The elbow of our robot's leg is a hollow corner between two 50 mm tubes, cut off at 45° on its outer side. That cut leaves an opening, which needs a cover.

From the middle of the cut face: the face is lens-shaped, 66.7 mm long in x and 49.9 mm wide in y, where the two tubes' outlines cross. The opening in it is 52 × 34 mm. M2 threads, 4.6 mm deep, lie at (0, ±22.2) and (±22.5, ±14.4).

This corner leads when the leg is pushed through rubble, and it may rest on a stone with 63 N. It should slide off rather than catch. No sealing is asked for. We build thirty a year.

Rubble loads the plate. If a stone presses with 63 N at the middle of the opening and a strip 20 mm wide carries it over the 34 mm span, a 3.2 mm plate of 6061 sees 16 MPa. That leaves ample room for harder knocks.

The outline follows the lens of the cut face, so no rim overhangs the tubes, and the outer edge is rounded to 1.5 mm to slide over stones.

The screw heads set the plate's thickness of 3.2 mm. They are 2 mm high and sit in 2.2 mm counterbores with 1 mm of plate under them, which sinks them by 0.2 mm. In a 2.5 mm plate with the same 1 mm under them they would stand 0.5 mm proud, and the cover could catch on a stone where it should slide off. Sinking them fully in that plate would leave only 0.5 mm to clamp. The thicker plate adds about 5 g to each leg. M2 × 5 screws reach 4 mm into the elbow.

The plate is milled, as the lens shape and the counterbores come out of one clamping, then tumbled and anodised.

The model, in FreeCAD:

```python
"""Elbow cover."""

import math
import FreeCAD as App
import Part
from FreeCAD import Vector

TUBE_D = 50
ELBOW_FACE, COVER_T, COVER_SEAT, COVER_EDGE = 2, 3.2, 1, 1.5  # the slanted face lies ELBOW_FACE outside the corner; the plate sinks the 2 mm screw heads by 0.2
COVER_SCREWS = [(0, 22.2), (0, -22.2), *[(i * 22.5, j * 14.4) for i in (1, -1) for j in (1, -1)]]
SCREWS = {1.6: (0.35, 1.8, 3.3), 2: (0.4, 2.2, 4.1), 2.5: (0.45, 2.7, 4.8), 3: (0.5, 3.4, 6), 4: (0.7, 4.5, 7.5)}


def bores(shape, top, points, d, depth):
    """Round holes that go down into a shape from the height top."""
    return shape.cut([Part.makeCylinder(d / 2, depth, Vector(x, y, top - depth)) for x, y in points])


def counterbored(shape, top, points, size, seat, depth):
    shape = bores(shape, top, points, SCREWS[size][1], depth)
    return bores(shape, top, points, SCREWS[size][2], seat)


def cover_outline(z):
    """Where the elbow's two barrels meet its slanted face."""
    barrels = []
    for x in (ELBOW_FACE, -ELBOW_FACE):
        ellipse = Part.Ellipse(Vector(x, 0, z), TUBE_D / math.sqrt(2), TUBE_D / 2)
        barrels.append(Part.Face(Part.Wire(ellipse.toShape())))
    return barrels[0].common(barrels[1]).Faces[0]


part = cover_outline(0).extrude(Vector(0, 0, COVER_T))
top_edges = [e for e in part.Edges if abs(e.CenterOfMass.z - COVER_T) < 0.01]
part = part.makeFillet(COVER_EDGE, top_edges)
part = counterbored(part, COVER_T, COVER_SCREWS, 2, COVER_T - COVER_SEAT, COVER_T)

result = part
Part.show(result)
```
